We need a cover, 3,000 a year, to close the pilot-air cylinder of a spray nozzle. Take the cylinder's axis on the housing's front face as datum.

That face is 25 mm wide and 20 high; the axis lies 9 mm from its right edge and 8.5 above its bottom. The bore is 13.8 mm, opened to 15.3 for the first 1.4 mm to take a 13.5 × 1 O-ring. The piston comes to rest on the cover 2.5 mm inside the face.

One M4 screw, 11.5 mm left of the axis and 3.5 below, holds the cover at 2 N m. A loose 2 mm pin, 12.4 left and 3.1 above, must be kept in its hole.

Pilot air is 7 bar, tested at 10. The place is wet and reaches 100 °C.

With a single screw 12 mm off the axis, the cover will bend a little under pressure. So it seals radially: a 13.7 mm spigot squeezes the 1 mm ring into a 0.8 mm gap, and slight lift at the face does no harm. The spigot is 2.5 mm long, which makes it the piston's stop as well.

The plate is 3 mm thick. At 10 bar the air pushes with 184 N, and the section through the screw hole sees 184 N × 12 mm / 22 mm³, about 100 MPa. Aluminium 6061-T6 yields at 276 MPa.

It is milled from flat bar, with spigot and joint face cut in the same set-up so that they are square, then anodised against the wet. The outline stays 0.3 mm inside the housing's sides all round, and it covers the pin's hole.

CAD program (OpenSCAD, mm):

```openscad
// End cover.

$fn = 96;

HEIGHT = 20;
NECK_W = 25;
EDGE = 0.3;
FINE_EDGE = 0.2;
LEAD_IN = 0.4;
SCREW_HOLE = 4.5;
COVER_SCREW_X = -20.5;
COVER_SCREW_Z = 5;
COVER_T = 3;
COVER_INSET = 0.3;
SPIGOT_L = 2.5;
SPIGOT_PLAY = 0.1;
VALVE_X = -9;
VALVE_Z = 8.5;
CYLINDER_D = 13;
ENTRY_D = CYLINDER_D + 2 * LEAD_IN;

eps = 0.01;

// A slab of the cover between two heights, drawn in by inset all round
module slab(inset, z0, z1) {
    translate([0, 0, z0])
        linear_extrude(z1 - z0)
            square([NECK_W - 2 * (COVER_INSET + inset),
                    HEIGHT - 2 * (COVER_INSET + inset)], center = true);
}

module plate() {
    difference() {
        translate([-NECK_W / 2 - VALVE_X, HEIGHT / 2 - VALVE_Z, 0])
            hull() {
                slab(FINE_EDGE, 0, COVER_T - EDGE);
                slab(0, FINE_EDGE, COVER_T - EDGE);
                slab(EDGE, FINE_EDGE, COVER_T);
            }
        translate([COVER_SCREW_X - VALVE_X, COVER_SCREW_Z - VALVE_Z, -eps])
            cylinder(d = SCREW_HOLE, h = COVER_T + 2 * eps);
    }
}

// The spigot locates the cover, seals in the cover ring and stops the piston
module spigot() {
    r = (ENTRY_D - SPIGOT_PLAY) / 2;
    rotate_extrude()
        polygon([
            [0, -SPIGOT_L],
            [r - EDGE, -SPIGOT_L],
            [r, EDGE - SPIGOT_L],
            [r, eps],
            [0, eps]
        ]);
}

rotate([90, 0, 0])
    union() {
        plate();
        spigot();
    }
```
